- Connects a drill's supply hose to the air inlet in its handle.
- Inlet: G1/4 female, tapped 16 mm deep, with a flat face.
- Seal between the faces: a ring 13.5 x 17 x 1.5 mm.
- Hose: braided, 8 mm bore, 14 mm outside, held by a bought crimp ferrule 18 mm long.
- The joint lies inside a rubber cuff of at least 24 mm bore. Exhaust air flows past it there, so it must leave at least 150 mm² free.
- Tightened with an open spanner while the cuff is pulled back.
- Oiled air at up to 7 bar, which pushes the hose off with 35 N; the user also drags on the hose.
- 4,000 a year.

Three lengths follow one another: stud, hexagon, hose barb. The G1/4 stud is 15 mm long, so with the sealing ring it enters 13.5 mm and can't bottom in the 16 mm thread. A relief of 11.3 mm diameter under the hexagon lets the faces close on the ring.

The hexagon is 18 mm across flats, just enough to cover the 17 mm ring. In the 24 mm cuff it leaves about 170 mm² for the exhaust. It is 5 mm thick.

The barb is 18 mm long to match the ferrule. Its three ribs of 8.8 mm grip the 8 mm hose under the crimp, and the end tapers to 7.7 mm so that the hose starts easily.

The 6.3 mm bore leaves 0.85 mm of wall between the ribs, to withstand crimping.

Brass C360 machines quickly and doesn't rust in damp air. The part is sawn from hexagon bar and turned from both ends.

CAD program (FreeCAD, mm):

```python
"""Male tail."""

import math

import FreeCAD as App
import Part
from FreeCAD import Vector

RELIEF = 2
G14 = 13.157
STUD_L = 15
STUD_RELIEF = 11.3
TAIL_HEX = 18
TAIL_HEX_L = 5
BARB_L = 18
BARB_BORE = 6.3
HOSE_BORE = 8

# G1/4, with its relief
stud = [
    (G14 / 2 - 1, -STUD_L),
    (G14 / 2, -STUD_L + 1),
    (G14 / 2, -RELIEF),
    (STUD_RELIEF / 2, -RELIEF),
    (STUD_RELIEF / 2, 0),
]

# Turned outline over a hexagon, with its corners chamfered.
over = TAIL_HEX / math.cos(math.pi / 6) + 0.1
hexagon = [
    (TAIL_HEX / 2 - 0.2, 0),
    (over / 2, 0.9),
    (over / 2, TAIL_HEX_L - 0.9),
    (TAIL_HEX / 2 - 0.2, TAIL_HEX_L),
]

# ribs and a lead-in for a hose of 8 mm bore
barb = []
start = TAIL_HEX_L
for z in (4, 8, 12):
    rib = TAIL_HEX_L + z
    barb += [
        (HOSE_BORE / 2, start),
        (HOSE_BORE / 2, rib),
        (HOSE_BORE / 2 + 0.4, rib),
        (HOSE_BORE / 2 + 0.4, rib + 1.5),
    ]
    start = rib + 1.5
barb.append(((HOSE_BORE - 0.3) / 2, TAIL_HEX_L + BARB_L))

bore = [(BARB_BORE / 2, TAIL_HEX_L + BARB_L), (BARB_BORE / 2, -STUD_L)]

# Half section of a round piece, to be revolved about z.
section = [Vector(r, 0, z) for r, z in stud + hexagon + barb + bore]
turned = Part.Face(Part.makePolygon(section + section[:1])).revolve(
    Vector(0, 0, 0), Vector(0, 0, 1), 360
)

hex_r = TAIL_HEX / math.cos(math.pi / 6) / 2
corners = [
    Vector(hex_r * math.cos(i * math.pi / 3), hex_r * math.sin(i * math.pi / 3), -50)
    for i in range(6)
]
hex_bar = Part.Face(Part.makePolygon(corners + corners[:1])).extrude(Vector(0, 0, 100))

result = turned.common(hex_bar)
Part.show(result)
```
